A carrying frame rests on its wearer's back through soft pads, a pair at the shoulder blades and a pair at the loins. One pad should serve all four places, which makes 1,200 a year. Take the back's middle line and a level line across it as datum. The panel behind is flat enough for a sheet and free from the middle line out to 80 mm and up to 135 mm.

A small centre pad fills the bottom: its edge slopes from 38 mm out at 6 mm below the level line to 12 mm out at 18 mm above it. This is how the set at the shoulder blades stands. At the loins the whole set is upside down: the centre pad is on top, and all heights count downward from the level line. Air must pass along the spine and between the pads. In use each lower pad is pressed with about 92 N, and at rest with up to 290 N. Sweat and rain are normal.

One shape can serve left and right only if it has no front or back. So the pad is plain foam sheet, 6 mm thick, with straight edges: turned over, it becomes the other hand. A cutting die makes it in one stroke.

It is 67 mm wide and 122 mm high. Its inner edge stands 5 mm from the middle line, so a pair leaves a 10 mm channel along the spine. The lower inner corner is cut nearly parallel to the centre pad's slope and leaves a gap of 6 to 7 mm.

Three upright slots, 6 mm wide and 64 to 84 mm long, keep foam off part of the back and take up a little sweat. They end inside the pad and the panel shuts them behind, so they carry no air away: the channel and the gaps between the pads do that. About 5,600 mm² of foam remains, so 92 N presses with 16 kPa and 290 N with 52 kPa. The outer corners are rounded by up to 12 mm, so they don't dig in or lift.

The model, in CadQuery:

```python
"""Side pad."""

import cadquery as cq

PAD_H = 6
SIDE_PAD = [(5, 34, 4), (5, 128, 4), (38, 128, 10), (72, 92, 12), (72, 30, 12), (52, 6, 6), (34, 6, 4)]


def slot(at, size):
    return (
        cq.Workplane("XY")
        .box(size[0], size[1], PAD_H, centered=(True, True, False))
        .edges("|Z")
        .fillet(size[0] / 2 - 0.25)
        .translate((at[0], at[1], 0))
    )


def make_side_pad():
    p = cq.Workplane("XY").polyline([c[:2] for c in SIDE_PAD]).close().extrude(PAD_H)
    for x, y, r in SIDE_PAD:
        p = p.edges("|Z").edges(cq.selectors.NearestToPointSelector((x, y, PAD_H / 2))).fillet(r)
    for x, y, length in ((20, 76, 76), (37, 68, 84), (54, 60, 64)):
        p = p.cut(slot((x, y), (6, length)))
    return p


result = make_side_pad()
```
